- Rear stop for the ware in a removable stacker of seven levels. It also keeps the stacker square, because the 1 mm side walls give way sideways.
- Datum: the stacker's centre line, at its foot.
- Two end plates, 0 to 8 and 524 to 532 mm up, offer flat rear edges 64 wide. Each has two M3 threads, 5 deep, 9 either side of the centre line, 4 and 528 up.
- Ware 85.48 wide stands 14 up and every 69 above. It must stop in the plane of those rear edges.
- Ware normally arrives with 0.2 N. A shovel that runs too far pushes with its rated 4.9 N, which must leave no lasting bend.
- A loaded stacker may weigh 50 N, so every part should be light.
- Sterilised in dry heat at 180 °C.
- Quantity: 1,350 a year.

One flat strip does both jobs: 2 mm stainless 304, laser-cut, 30 mm wide and 532 mm long. Flat against the end plates' rear edges, its front face is the stop, without any fold to hold to size.

Two 3.4 mm holes at each end, 18 mm apart, keep the strip from pivoting, as it would on one screw. With its ends held, each newton of side push moves the stacker's top by 524³ / (12 x 193,000 x 4,500) = 0.014 mm.

Against a push from the front the strip is springy. The shovel's 4.9 N at mid-height bends it by up to 4.9 x 524³ / (48 x 193,000 x 20) = 3.8 mm, at 32 MPa, and it springs back. Sheet of 1 mm would bend eight times as far.

At 30 mm wide it weighs 2.5 N; at the full 64 mm it would weigh 5.3 N. Four 4.5 mm holes lie along the centre line.

The model, in build123d:

```python
"""Stacker back."""

from build123d import *

STACKER_H = 532
END_T = 8
PITCH = 69
BACK_W, BACK_T, BACK_HOLES = 30, 2, [75 + 2 * PITCH * k for k in range(4)]
BACK_SCREWS = [(y, z) for y in (-9, 9) for z in (END_T / 2, STACKER_H - END_T / 2)]  # two at each end keep the stacker square
CLEAR = {2: 2.4, 3: 3.4, 4: 4.5, 5: 5.5}
DOWN = (Align.CENTER, Align.CENTER, Align.MAX)
X = Vector(1, 0, 0)
Z = Vector(0, 0, 1)


def facing(point, way):
    return Location(Plane(point, z_dir=way))


def block(x, y, z, mode=Mode.ADD):
    with Locations((sum(x) / 2, sum(y) / 2, sum(z) / 2)):
        Box(abs(x[1] - x[0]), abs(y[1] - y[0]), abs(z[1] - z[0]), mode=mode)


def drill(points, d, depth, way=Z):
    """Holes into a face that looks toward way."""
    with Locations(*[facing(p, way) for p in points]):
        Cylinder(d / 2, depth, align=DOWN, mode=Mode.SUBTRACT)


with BuildPart() as back:
    block((-BACK_T, 0), (-BACK_W / 2, BACK_W / 2), (0, STACKER_H))
    drill([(0, y, z) for y, z in BACK_SCREWS], CLEAR[3], BACK_T, X)
    drill([(0, 0, z) for z in BACK_HOLES], 4.5, BACK_T, X)

result = back.part
```
